A load port's door grips a wafer pod's door with two vacuum cups. In the middle of each cup stands a pin that centres the pod's door and feeds the cup. Distances count from the port door's front face, positive toward the pod.

- **Pod door:** one hole and one slot, both 9.3 mm high. SEMI E62 asks for a pin 9 mm across, standing 11 mm proud.
- **Port door:** a recess 44 mm across goes down to −6 mm. From its floor a 10 mm hole runs through to the back at −16 mm.
- **Cup:** silicone, lying on the recess floor. Its foot is 2.3 mm thick with an 11.7 mm hole, and must be pinched to 2 mm. Above the foot it is 23 mm wide inside.
- **Vacuum:** −60 kPa, from a hose fitting with an M5 stud 3.5 mm long at the rear. The path must stay open with the pod's door drawn flat against the face.
- **Load:** 15 N sideways at the tip.
- **Room behind the door:** 20 mm without the fitting.
- **Quantity:** 800 a year, wiped with isopropanol.

Centring, clamping the cup and carrying vacuum all happen on one axis, so one turned piece can do all three. Stainless 303 cuts freely, which helps with the long 2.5 mm bore, and it stands isopropanol bare.

A 12 mm collar lands on the recess floor and stops a 16 mm flange 2 mm above it. The cup's foot is therefore always squeezed by 0.3 mm, however hard the nut is tightened.

The bore ends level with the door's face. A 1.5 mm cross hole opens it to both sides 1.2 mm below the face, where the pod's door cannot cover it. The tip is rounded by 3 mm to find its hole. At the cross hole, 15 N gives about 15 × 12.2/51 = 3.6 MPa.

Behind, a 9.98 mm seat centres the pin in the door, and an M8 × 1 thread takes a thin nut. The fine pitch leaves about 0.8 mm of wall round the M5 port; a coarse one would leave 0.6 mm.

CAD program (CadQuery, mm):

```python
"""Registration pin."""

import cadquery as cq

PITCH = {2.5: 0.45, 3: 0.5, 4: 0.7, 5: 0.8, 6: 1, 8: 1.25, 10: 1.5}  # ISO 261 coarse
RELIEF = 2  # groove in which a turned thread ends
REG_D = 9
REG_PROUD = 11
DOOR_T = 16
CUP_SINK = 6
CUP_FOOT = (24, 2)
REG_COLLAR = 12
REG_FLANGE = (16, 1.5)
REG_CROSS_Z = -1.2
REG_SEAT, REG_TAIL, REG_THREAD, REG_PORT, REG_PASSAGES = 10, 6, (8, 1, 9), (5, 5), (2.5, 1.5)


def drill(plane, origin, d, depth):
    return cq.Workplane(plane, origin=origin).circle(d / 2).extrude(depth)


def make_registration_pin():
    """Pin of SEMI E62; hollow, it draws the cup's vacuum. z points at the pod, from the door's face."""
    (m, pitch, length), (passage, cross) = REG_THREAD, REG_PASSAGES
    r, end, flange, fit, root = REG_D / 2, -DOOR_T - REG_TAIL, CUP_FOOT[1] - CUP_SINK, REG_SEAT / 2 - 0.01, m / 2 - 0.7 * pitch
    seat, collar, rim, face = end + length, REG_COLLAR / 2, REG_FLANGE[0] / 2, flange + REG_FLANGE[1]
    port, port_depth = REG_PORT
    pin = (
        cq.Workplane("XZ")
        .polyline([
            (0, end), (root, end), (m / 2, end + 0.7 * pitch), (m / 2, seat - RELIEF),
            (root, seat - RELIEF), (root, seat), (fit - 0.4, seat), (fit, seat + 0.4), (fit, -CUP_SINK),
            (collar, -CUP_SINK), (collar, flange), (rim, flange), (rim, face), (r, face),
        ])
        .lineTo(r, REG_PROUD - 3)
        .tangentArcPoint((r - 3, REG_PROUD), relative=False)
        .lineTo(0, REG_PROUD)
        .close()
        .revolve(360, (0, 0, 0), (0, 1, 0))
    )
    # Blind thread, drilled two pitches deeper
    pin = pin.cut(drill("XY", (0, 0, end), port, port_depth))
    pin = pin.cut(drill("XY", (0, 0, end), port - PITCH[port], port_depth + 2 * PITCH[port]))
    pin = pin.cut(drill("XY", (0, 0, end), passage, -end))
    return pin.cut(drill("YZ", (-r, 0, REG_CROSS_Z), cross, REG_D))


result = make_registration_pin()
```
